A vacuum pump's lower bearing, 28 mm outside and 8 mm wide, sits in a support that floats on rubber rings, and its outer ring must be kept against the support's upper lip. Taking heights down from the bearing's lower face, the support's 28.01 mm bore ends at 1 mm and a fixed cover begins at 4.5 mm; between them goes a rubber ring of 35 mm bore and 2 mm cord, to be squeezed by a fifth, with metal meeting after 0.15 mm of end float. A 22 mm shaft nut spins through the middle at 48,000 rpm, the surrounding fixed bore is 41 mm, a 70 N preload keeps the spindle's 31 N weight off this part, and yearly output is 1,500 pumps.

Pushed up by the rubber ring, this part must press on the bearing and on nothing else.

- **Spigot:** 27.96 mm across and 1.3 mm high, it enters the support's bore. The bore ends 1 mm below the bearing, so a 0.3 mm gap remains between flange and support, and the push goes into the bearing's outer ring.
- **Height:** 4.35 mm overall stops 0.15 mm short of the cover, which is the end float asked for.
- **Rebate:** a 1.45 mm step on a 35 mm diameter centres the rubber ring. With the float it leaves 1.6 mm for the 2 mm cord, a squeeze of one fifth.
- **Bore:** 24 mm clears the spinning nut by 1 mm a side and still bears on the bearing's outer ring.
- **Flange:** 40 mm across leaves 0.5 mm a side in the fixed bore, so the support floats freely.

It is turned from 304 stainless bar, which can stay bare in vacuum.

The model, in build123d:

```python
"""Thrust ring. Holds the lower bearing's outer ring against the lip of its support.

Drawn upside down: z = 0 is the bearing's lower face, and z runs down from it towards the cover.
"""

from build123d import *

PLAY = 0.02
LEAD = 0.5  # the flange's clearance a side in the fixed bore
BAY_H = 37
MOUNT_R = 20.5
LOWER_BEARING = (12, 28, 8)
LOWER_Z = 47.5
NUT_R = 11
SUPPORT_MOUTH = 1
END_FLOAT = 0.15
DAMPER_DEPTH, END_RING_R, SPIGOT_H = 1.6, 17.5, 6  # damping rings are squeezed by a fifth, the lowest by its cover's spigot


def turned(points):
    """The half section through (r, z) points; a third number rounds that corner."""
    with BuildSketch(Plane.XZ) as half:
        Polygon(*[p[:2] for p in points], align=None)
        for r, z, radius in (p for p in points if len(p) == 3):
            fillet(half.vertices().sort_by_distance((r, z, 0))[0], radius)
    return half.sketch


END_REBATE = DAMPER_DEPTH - END_FLOAT
NUT_ROOM_R, THRUST_H = NUT_R + 1, LOWER_Z - BAY_H - SPIGOT_H - END_FLOAT
THRUST_SPIGOT = [(LOWER_BEARING[1] / 2 - PLAY, 0), *[(r, SUPPORT_MOUTH + 0.3) for r in (LOWER_BEARING[1] / 2 - PLAY, MOUNT_R - LEAD)]]
THRUST_BACK = [(MOUNT_R - LEAD, THRUST_H - END_REBATE), (END_RING_R, THRUST_H - END_REBATE), (END_RING_R, THRUST_H)]

with BuildPart() as ring:
    revolve(turned([(NUT_ROOM_R, 0), *THRUST_SPIGOT, *THRUST_BACK, (NUT_ROOM_R, THRUST_H)]))

result = ring.part
```
